- A double gear in a micro servo: it takes the motor's motion at 4:1 and passes it on at 4:1.
- Datum: its lower thrust face, z up. It turns freely on a fixed 1.0 mm steel pin.
- Driver, 5.0 mm away: brass, 10 teeth, module 0.2, shift +0.35, thinned by 0.04 mm, z = -0.05 to 1.35.
- Driven wheel, 6.0 mm away on the other side: brass, 32 teeth, module 0.3, shift -0.6, thinned by 0.1 mm, z = 0.95 to 1.75.
- A fixed boss stands 4.4 mm from the pin's axis up to z = 0.8.
- Two fixed walls run along the row of gears, one on each side, 4.32 mm from the pin's axis and up to z = 0.75.
- The next gear on the pin rests on this one at z = 1.75, on a ring 1.8 mm across.
- 4,300 rpm, 8.8 mN m at stall, greased, -20 to 60 °C. All teeth have a 20° pressure angle.
- 60,000 needed a year.

The speed is high and the force low: 8.8 mN m / 1.13 mm gives 7.8 N on the small teeth. Acetal runs quietly on steel and brass at that load, and both gears come out of one mould cavity.

The wheel has 40 teeth of module 0.2, 0.8 mm wide and 8.25 mm over the tips, so it passes the boss with 0.27 mm to spare and the walls with 0.19 mm. The pinion has 8 teeth of module 0.3. So few would be undercut, so they are shifted by +0.6, and they are 0.06 mm thicker, using room that the thinned brass teeth leave.

The bore is 1.04 mm, with 0.485 mm of plastic left to the pinion's roots. The mould fills evenly all round from a diaphragm gate in the bore. Drilling and reaming removes the gate, so both thrust faces stay plain.

The part in CadQuery (millimetres):

```python
"""First gear."""

import cadquery as cq
from math import acos, cos, degrees, pi, radians, sin, tan

BASE_H, CASE_H = 4.2, 11.3  # bottom cover and middle case
COVER_Z = BASE_H + CASE_H
REBATE_DEPTH = 0.85
PRESSURE_ANGLE = 20
# module, teeth, shift, thinning, tip_d
FIRST_WHEEL = (0.2, 40, -0.35, 0, 8.25)
FIRST_PINION = (0.3, 8, 0.6, -0.06, 3.36)
FACE = [0.8, 0.8, 1.25, 3.45]  # of the four wheels
PIN_D = 1
RUNNING_PLAY = 0.04
WHEEL_GAP = 0.15
DECK_T = 0.8
DECK_Z = COVER_Z - REBATE_DEPTH
FIRST_Z = DECK_Z + DECK_T + WHEEL_GAP
SECOND_Z = FIRST_Z + FACE[0] + WHEEL_GAP


def polar(radius, angle):
    return radius * cos(radians(angle)), radius * sin(radians(angle))


def gear_outline(module, teeth, shift, thinning, tip_d):
    """Involute teeth with round roots, one tooth on +x."""
    pitch_r, pressure = module * teeth / 2, radians(PRESSURE_ANGLE)
    base_r, tip_r = pitch_r * cos(pressure), tip_d / 2
    root_r = module * (teeth / 2 + shift - 1.25)
    foot_r = max(base_r, root_r + 0.25 * module)
    thickness = module * (pi / 2 + 2 * shift * tan(pressure)) - thinning

    def flank(radius, side, middle=0):
        roll = acos(base_r / radius)
        half = thickness / (2 * pitch_r) + tan(pressure) - pressure - tan(roll) + roll
        return polar(radius, middle + side * degrees(half))

    radii = [foot_r + (tip_r - foot_r) * share for share in (0, 0.15, 0.35, 0.65, 1)]
    step = 360 / teeth
    outline = cq.Workplane("XY").moveTo(*flank(foot_r, -1))
    for k in range(teeth):
        middle = k * step
        up = [flank(r, -1, middle) for r in radii]
        down = [flank(r, 1, middle) for r in reversed(radii)]
        outline = (
            outline.threePointArc(up[1], up[2])
            .threePointArc(up[3], up[4])
            .threePointArc(polar(tip_r, middle), down[0])
            .threePointArc(down[1], down[2])
            .threePointArc(down[3], down[4])
            .threePointArc(polar(root_r, middle + step / 2), flank(foot_r, -1, middle + step))
        )
    return outline.close()


height = SECOND_Z + FACE[1] - FIRST_Z
wheel = gear_outline(*FIRST_WHEEL).extrude(FACE[0])
pinion = gear_outline(*FIRST_PINION).extrude(height)

result = (
    wheel.union(pinion)
    .faces("<Z")
    .workplane(origin=(0, 0, 0))
    .cskHole(PIN_D + RUNNING_PLAY, PIN_D + 0.4, 60)
)
```
